Under a conveyor, the returning belt runs onto the top of a 50 mm steering roller. Fingers must not get in between, so we need a guard that fills the wedge in front of the roller. No opening may exceed 5 mm.

All sizes are from the roller's axis. The belt's underside is 25 mm above it. Two hangers carry the roller, with 720 mm between their inner faces. Each has a 6.6 mm hole for the guard, 34 mm towards the oncoming belt and 2 mm up. The hangers are shifted by up to 10 mm each way to steer the belt, and the guard must keep its gaps then too.

The conveyor's sides end 11 mm above the axis and are 688 mm apart inside. The roller is 680 mm long, the belt 660 mm. A hand may push the guard with 50 N. Forty a year, in sawdust.

The guard is screwed between the two hangers, so it moves with the roller and its gaps never change. It is a bar 10 mm thick and 720 mm long, laser-cut from S235 plate. Its near face stands 4 mm from the roller.

Its height has to differ along its length. The ends pass under the conveyor's sides, so they are 16 mm high and stay 1 mm below them. Over the middle 680 mm the bar rises between the sides to a height of 27 mm. Its top is then 21 mm above the axis, 4 mm under the belt, along the roller's whole length. A straight bar of 16 mm would leave 15 mm open there.

Each end has an M6 thread, 12 mm deep, for a screw through the hanger. A push of 50 N in the middle bends the bar by 50 × 720³ / (48 × 210,000 × 2250) = 0.8 mm, so it doesn't touch the roller.

The model, in FreeCAD:

```python
"""Nip bar.

The origin lies amid the bar's length, on the line of its two screws: 34 mm from the roller's axis towards the oncoming belt, and 2 mm above it.
x points towards the oncoming belt, y along the roller, z up.
"""

import math
import FreeCAD as App
import Part
from FreeCAD import Vector

SIDES = (-1, 1)  # near, far
M = {3: (3, 0.5), 4: (4, 0.7), 5: (5, 0.8), 6: (6, 1), 8: (8, 1.25), 10: (10, 1.5), 12: (12, 1.75), 16: (16, 2), 20: (20, 2.5)}  # ISO 261: diameter, pitch
RUN_OUT, DRILL_POINT = 3, 118  # pitches of core hole under a blind thread; the drill's angle
BLIND_M6 = 12  # depth of thread
BED_W = 700
BED_Z = 730
BED_H = 90
BED_TOP = BED_Z + BED_H
FOOT_BAR_W = 40
FOOT_BAR_Y = (BED_W + FOOT_BAR_W) / 2
DECK_T = 3
DECK_TOP = BED_TOP + DECK_T
BELT_T = 3
ROLLER_D = 90
ROLLER_Z = DECK_TOP - ROLLER_D / 2
TRACK_D = 50
TRACK_L = 680
TRACK_LIFT = 14
TRACK_Z = ROLLER_Z - ROLLER_D / 2 - BELT_T - TRACK_D / 2 + TRACK_LIFT
HANGER_W = 20
NIP_BAR, NIP_BAR_T, NIP_GAP = 16, 10, 4  # keeps fingers from where the belt runs onto the roller
NIP_Z = BED_Z - 1 - NIP_BAR / 2 - TRACK_Z
AXLE_L = 2 * FOOT_BAR_Y - HANGER_W


def drill(shape, d, depth, way, points):
    for p in points:
        shape = shape.cut(Part.makeCylinder(d / 2, depth, p, way))
    return shape


def core(size):
    """The tap drill of a thread."""
    return round(size[0] - size[1], 1)


def tap(shape, size, length, way, points, depth=None):
    """Blind threads, with the core hole and the drill's point beyond them."""
    r, depth = core(size) / 2, depth or length + RUN_OUT * size[1]
    shape = drill(shape, size[0], length, way, points)
    shape = drill(shape, 2 * r, depth, way, points)
    for p in points:
        shape = shape.cut(Part.makeCone(r, 0, r / math.tan(math.radians(DRILL_POINT / 2)), p + way * depth, way))
    return shape


bar = Part.makeBox(NIP_BAR_T, AXLE_L, NIP_BAR, Vector(-NIP_BAR_T / 2, -AXLE_L / 2, -NIP_BAR / 2))
rise = Part.makeBox(
    NIP_BAR_T, TRACK_L, (TRACK_D + NIP_BAR) / 2 - NIP_GAP - NIP_Z,
    Vector(-NIP_BAR_T / 2, -TRACK_L / 2, -NIP_BAR / 2),
)  # rises between the bed's sides
bar = bar.fuse(rise).removeSplitter()
for s in SIDES:
    bar = tap(bar, M[6], BLIND_M6, Vector(0, -s, 0), [Vector(0, s * AXLE_L / 2, 0)])

result = bar
Part.show(result)
```
